- Job: the front arm of a fork that lets a robot's ankle or hip roll sideways. It holds the pivot pin.
- Datum: the roll axis, where it meets the arm's rear face.
- Fork base: its end face lies in the datum plane, 32 mm wide and 10 mm high, with its underside 34 mm below the axis. It has M2 threads 12.5 mm to each side, 28.5 mm below the axis. At the ankle a flat foot plate lies against its underside and runs on beneath the arm.
- Pin: steel, with a 4.03 mm seat 2.2 mm long and a head in front. It must stay put in the arm.
- Bearing: in a 19 mm boss that ends 0.8 mm behind the datum plane and rolls up to 60 degrees. The bearing's middle is 2.8 mm behind that plane.
- Load: 40 N up or down on the pin, with the 3 kg robot on one toe edge. Falls come on top.
- Needed: 4 a year.

The base's end that this arm is screwed to is flat, and the boss stays behind it, so the arm can be a flat plate: 2 mm 5052 aluminium, laser-cut. The pin hole is then reamed to 4.0 mm, which gives the 4.03 mm seat a press fit. A hole left as the laser cuts it wouldn't hold that fit.

The outline is a T. Its foot is 32 mm wide like the base and 10.2 mm high, and covers the base's end but for the lowest 0.3 mm. At the ankle, a lower edge level with the base's underside would meet the foot plate with no gap, and an edge cut 0.1 mm low would hold that plate off the base. So this edge lies 0.3 mm higher, 33.7 mm below the axis. Above its foot the arm narrows to 21 mm and ends in a full round about the pin, just larger than the boss behind it.

The load acts 3.8 mm from the middle of the sheet and bends it: 40 x 3.8 / (21 x 2² / 6) = 11 MPa, far below the metal's yield of about 190 MPa. That leaves a good reserve for falls. Two M2 screws hold the foot, countersunk from the front so their heads lie flush.

CAD program (CadQuery, mm):

```python
"""Pivot arm. The origin is on the roll axis in the middle of the sheet, 1 mm in front of the datum; z points to the front, y away from the base."""

import cadquery as cq

SHEET = 2
M2_CLEAR = 2.4
M2_SINK = 4.6
PIN_SEAT = 4
FORK_HEIGHT = 34
FORK_W = 32
FORK_END_H = 10
FORK_ARM_W = 21
FORK_SCREW = (12.5, 5.5)  # across, and above the base's underside
FOOT_GAP = 0.3  # keeps the arm's lower edge off the foot plate


def both(points):
    return [(k * x, y) for x, y in points for k in (-1, 1)]


edge, shoulder = FOOT_GAP - FORK_HEIGHT, FORK_END_H + 0.5 - FORK_HEIGHT
half_arm = FORK_ARM_W / 2

FORK_ARM_SINKS = both([(FORK_SCREW[0], FORK_SCREW[1] - FORK_HEIGHT)])

foot = (
    cq.Workplane("XY")
    .center(0, (edge + shoulder) / 2)
    .rect(FORK_W, shoulder - edge)
    .extrude(SHEET / 2, both=True)
    .edges("|Z and <Y")
    .fillet(0.5)
    .edges("|Z and >Y")
    .fillet(1.5)
)

blade = (
    cq.Workplane("XY")
    .moveTo(-half_arm, shoulder)
    .lineTo(half_arm, shoulder)
    .lineTo(half_arm, 0)
    .threePointArc((0, half_arm), (-half_arm, 0))
    .close()
    .extrude(SHEET / 2, both=True)
)

arm = (
    foot.union(blade)
    .edges("|Z")
    .edges(cq.selectors.BoxSelector((-half_arm - 0.5, shoulder - 0.5, -SHEET), (half_arm + 0.5, shoulder + 0.5, SHEET)))
    .fillet(2)
)

arm = (
    arm.faces(">Z")
    .workplane(origin=(0, 0, 0))
    .hole(PIN_SEAT)
    .faces(">Z")
    .workplane(origin=(0, 0, 0))
    .pushPoints(FORK_ARM_SINKS)
    .cskHole(M2_CLEAR, M2_SINK, 90)
)

result = arm
```
